The lid of a counter grill is lifted by a tubular bar between two flat arms. This part joins one end of the bar to its arm.

1. The tube is 20 mm outside and 17 mm inside, and ends 3 mm short of the arm's inner face.
2. The arm is 3 mm thick. An M6 × 16 screw passes through it from outside, on the tube's axis.
3. Lifting takes up to 45 N, and a hand near one end puts nearly all of it on that end.
4. The joint must not turn when the screw is tightened, nor work loose over years of daily use.
5. Hands touch it and wet cloths wipe it; no sharp edges or rust.
6. Two per grill, 2,000 a year.

A thin tube offers no thread on its axis, so the plug brings one. It is turned from stainless 303, which machines easily and does not rust under a wet cloth.

A rim of 20 mm diameter and 3 mm length fills the gap between tube and arm and continues the tube's outline. Its edge towards the tube has a 0.4 mm chamfer, so a small mismatch reads as a fine groove.

The spigot goes 12 mm into the tube. At 17.06 mm it is 0.06 mm over the bore, and it is knurled, so that it bites and does not turn with the screw. A 1 mm chamfer leads it in.

The M6 thread runs through the whole 15 mm. The screw reaches 13 mm past the arm, more than two diameters of thread. Thread locker rated for 200 °C keeps it from working loose. Everything is cut in one chucking, which keeps thread and spigot on one axis.

CAD program (OpenSCAD, mm):

```openscad
// Handle plug.

$fn = 96;

HANDLE_D = 20;
PLUG_RIM = 3;
TUBE_WALL = 1.5;
PLUG_L = 15;
PLUG_GRIP = 0.06;

eps = 0.01;

// cylinder with a chamfer c around its top edge
module chamfered_cylinder(r, h, c) {
    rotate_extrude()
        polygon([[0, 0], [r, 0], [r, h - c], [r - c, h], [0, h]]);
}

module rim() {
    chamfered_cylinder(r = HANDLE_D / 2, h = PLUG_RIM, c = 0.4);
}

// hidden in the tube; knurled, and drawn plain
module grip() {
    chamfered_cylinder(r = (HANDLE_D + PLUG_GRIP) / 2 - TUBE_WALL, h = PLUG_L, c = 1);
}

module plug() {
    difference() {
        union() {
            rim();
            grip();
        }
        translate([0, 0, -eps])
            cylinder(d = 2 * 3, h = PLUG_L + 2 * eps); // tapped M6
    }
}

plug();
```
